A robot base is open underneath through a 172 mm hole, and it needs a cover that keeps dust and splashes out. Work from the hole's centre. The base stands on four corner pads 5 mm high, whose inner corners are 101.8 mm from the centre. Your cover goes up into the space between them, against a rubber gasket that is 0.8 mm thick when squeezed.

There are four M4 threads on a 208 mm circle, on the two cross axes between the pads. The screw heads are 2.2 mm high and mustn't touch the floor plate the pads stand on. The base's edge is 114 mm out along those axes. Nothing loads the cover but the gasket. It comes off when someone checks the cables. Yearly need: 60.

Height decides this one. Of the 5 mm under the base, the gasket takes 0.8 and the screw heads 2.2, leaving 2 mm. A flat 1.5 mm sheet of 5052 keeps the heads 0.5 mm off the floor plate. It is laser cut and painted, with no bends.

A 200 mm disc passes the pads' inner corners with 1.8 mm to spare and overlaps the 172 mm hole by 14 mm all round, a good width for the gasket. But the threads are 104 mm out, beyond the disc's edge. A larger disc would hit the pads. So the disc grows four rounded ears, the ends of 60 mm wide slots and 51 mm wide at the disc's edge, along the cross axes where there is room. They end 111 mm out, inside the base's edge, and each has a 4.5 mm hole.

With those four screws alone, 147 mm apart, the cover wouldn't seal midway between them. Squeezing solid rubber from 1 mm to 0.8 takes at least 1 N/mm², or 14 N on each millimetre of the rim, and a 1.5 mm sheet bows long before it carries that so far. So the disc has four more 4.5 mm holes at 45 degrees to the cross axes, on a 186 mm circle, and the gasket is soft closed-cell rubber. The eight screws stand 76 mm apart, and the heads of these four clear the pads' corners by 5 mm.

The base's designer is asked for four M4 threads to match, through the base's 6 mm floor. They open into the base, so thread locker seals them. The gasket's designer is asked for foam 1.5 mm thick, with a 9.5 mm hole round each screw. In each hole an M4 washer 0.8 mm thick stops the sheet, so that the foam is squeezed by just under half and isn't crushed.

Such foam pushes back with about 0.1 N/mm², or 1.4 N on each millimetre of the rim. A strip of the sheet only as wide as the gasket, held level at two screws, then bows by 1.4 x 76⁴ / (384 x 70,000 x 3.9) = 0.45 mm. Midway the foam is 1.25 mm thick, still squeezed by a sixth, and the rest of the sheet stiffens the strip.

CAD program (CadQuery, mm):

```python
"""Bottom plate."""

import cadquery as cq

CLEAR = {3: 3.4, 4: 4.5, 5: 5.5, 6: 6.6, 8: 9, 16: 17.5}
BOTTOM_PCD = 208  # the heads of these screws show in the gaps between the pads
BOTTOM_MID_PCD = 186  # four more screws, midway between those and inside the pads' corners
BOTTOM_D = 200
BOTTOM_T = 1.5
BOTTOM_EARS = (222, 60)


plate = cq.Workplane("XY").circle(BOTTOM_D / 2).extrude(BOTTOM_T)
for turn in (0, 90):
    plate = plate.union(cq.Workplane("XY").slot2D(*BOTTOM_EARS, angle=turn).extrude(BOTTOM_T))

result = (
    plate.faces(">Z")
    .workplane(origin=(0, 0, 0))
    .polarArray(BOTTOM_PCD / 2, 0, 360, 4)
    .hole(CLEAR[4])
    .faces(">Z")
    .workplane(origin=(0, 0, 0))
    .polarArray(BOTTOM_MID_PCD / 2, 45, 360, 4)
    .hole(CLEAR[4])
)
```
